Core of a tilting arm between side plates 106 mm apart. Datum: tilt axis (x) crossing the spindle axis (z up); y rear.

- Shaft flanges 58 mm across seat at x ±44: four M5 on 46 mm, one 6 mm dowel at y 23 right, y −23 left.
- Spindle bearings, 62 × 16 mm, from z 17 and z 56. A cap closes them at z 75, M5 at (±43, ±42).
- Below, to z 14, turning parts and a sensor need 66 mm clear.
- A reducer plate, 71.6 × 81.6 mm, seats upward at z −11, M4 at (±28, ±34).
- The motor housing's 100 mm square flange meets z −37: M3 at 45.5 mm, corners and mid-sides.
- Leads of 5, 3 and 3 mm, an 11 mm bundle, enter along the left shaft. One 3 mm lead ends at the sensor; the other two go down past the plate, which has a notch for them, 20 mm wide and reaching x −31.
- Keys must reach two set screws at z 2.5: one from the left, before that shaft is on, and one from behind.

Load: 126 N·m about x. Indoors; 40 yearly.

A 100 mm square bar of 6061-T6, cut 112 mm long, leaves 3 mm to each side plate and matches the flange below. Milling from solid keeps all bores true to each other, and 40 a year would not repay a casting pattern.

Both bearings share one 62 mm bore, cut from the top, so they line up. It ends at z 17 on a shoulder 3 mm thick and open to 56 mm, which carries the lower outer ring. Under that, a 68 mm room clears the turning parts.

The shaft flanges sit in recesses 6 mm deep that carry the weight; dowel and screws carry the torque. From below, a 72 × 82 mm pocket lets the reducer plate float by 0.2 mm a side, so the spindle can centre it.

The leads come in through an 18 mm bore, and two of them turn down a 14 mm groove in the left wall. The same bore admits the key from the left, and a 7 mm hole in the rear admits the one from behind.

The eight M3 holes for the flange below have 5 mm of thread and a 6 mm core hole. The two at x ±45.5, y 0 set this depth, for the shaft flanges' recesses reach down to z −29 above them. With 7.5 mm of thread their core holes would end at z −28.5 and break 0.5 mm into the recesses, where a burr would keep the flanges from seating; now they end at z −31, 2 mm short. The motor housing's designer is asked for M3 × 6 screws in all eight: through the 2 mm flange they hold in 4 mm of thread, while an M3 × 8 would reach 6 mm and jam before it clamps.

The part in CadQuery (millimetres):

```python
"""Arm block."""

import math
import cadquery as cq


def polar(radius, angle):
    return radius * math.cos(math.radians(angle)), radius * math.sin(math.radians(angle))


def circle(diameter, count, start=0):
    return [polar(diameter / 2, start + 360 * k / count) for k in range(count)]


def four(x, y):
    return [(x, y), (-x, y), (-x, -y), (x, -y)]


PITCH = {2: 0.4, 3: 0.5, 4: 0.7, 5: 0.8, 6: 1, 8: 1.25}
lead_in = 0.5
big_bearing = (30, 62, 16)
trunnion_d = 58
trunnion_sunk = 6
trunnion_screws, trunnion_dowel = circle(46, 4, 45), (23, 0)
arm_w, arm_bottom, arm_top = 100, -37, 75
trunnion_x = arm_w / 2 - trunnion_sunk
arm_pocket, arm_pocket_r, arm_plate_z, arm_room_d, arm_room_z, arm_shoulder_d = (72, 82), 7, -11, 68, 14, 56
arm_groove_w, arm_groove_x, arm_groove_z, arm_cable_bore = 14, -41, 0, 18
lower_bearing_z = 17
wing_screws = four(43, 42)
roll_plate_screws = four(28, 34)
access_d = 7  # in the rear face, for the key of the spindle's second set screw
tail_screws = four(45.5, 45.5) + circle(91, 4)
socket_screw_z = 2.5


def on_top(z):
    return cq.Plane(origin=(0, 0, z), xDir=(1, 0, 0), normal=(0, 0, 1))


def on_bottom(z):
    return cq.Plane(origin=(0, 0, z), xDir=(1, 0, 0), normal=(0, 0, -1))


def on_side(way, x):
    return cq.Plane(origin=(way * x, 0, 0), xDir=(0, way, 0), normal=(way, 0, 0))


def drill(plane, points, d, depth):
    return cq.Workplane(plane).pushPoints(points).circle(d / 2).extrude(-depth)


def tap(plane, points, m, depth):
    """A thread, with its core hole two pitches deeper."""
    core = drill(plane, points, m - PITCH[m], depth + 2 * PITCH[m])
    return drill(plane, points, m, depth).union(core)


def seat(plane, point, d, depth):
    """A bore that fits, with its lead-in."""
    mouth = plane.toWorldCoords(point)
    cone = cq.Solid.makeCone(d / 2 + lead_in, d / 2, lead_in, mouth, plane.zDir * -1)
    return drill(plane, [point], d, depth).union(cq.Workplane(obj=cone))


def arm_groove():
    return (
        cq.Workplane("XY", origin=(arm_groove_x + 12, 0, arm_bottom))
        .rect(24, arm_groove_w)
        .extrude(arm_groove_z - arm_bottom)
        .edges("|Z")
        .fillet(5.5)
    )


pocket = (
    cq.Workplane("XY", origin=(0, 0, arm_bottom))
    .rect(*arm_pocket)
    .extrude(arm_plate_z - arm_bottom)
    .edges("|Z")
    .fillet(arm_pocket_r)
)

part = (
    cq.Workplane("XY", origin=(0, 0, arm_bottom))
    .rect(arm_w, arm_w)
    .extrude(arm_top - arm_bottom)
    .cut(pocket)
    .cut(arm_groove())
    .cut(drill(on_bottom(arm_bottom), [(0, 0)], arm_room_d, arm_room_z - arm_bottom))
    .cut(drill(on_top(arm_top), [(0, 0)], arm_shoulder_d, arm_top))
    .cut(seat(on_top(arm_top), (0, 0), big_bearing[1], arm_top - lower_bearing_z))
    .cut(tap(on_top(arm_top), wing_screws, 5, 10))
    .cut(tap(on_bottom(arm_plate_z), roll_plate_screws, 4, 10))
    .cut(tap(on_bottom(arm_bottom), tail_screws, 3, 5))  # for M3 x 6; the core holes end 2 short of the shaft flanges' recesses
)
for side in (1, -1):
    part = (
        part.cut(seat(on_side(side, arm_w / 2), (0, 0), trunnion_d, trunnion_sunk))
        .cut(tap(on_side(side, trunnion_x), trunnion_screws, 5, 9))
        .cut(seat(on_side(side, trunnion_x), trunnion_dowel, 6, 8))
    )
rear = cq.Plane(origin=(0, arm_w / 2, socket_screw_z), xDir=(1, 0, 0), normal=(0, 1, 0))
part = part.cut(drill(on_side(-1, trunnion_x), [(0, 0)], arm_cable_bore, trunnion_x))
part = part.cut(drill(rear, [(0, 0)], access_d, arm_w / 2))

result = part
```
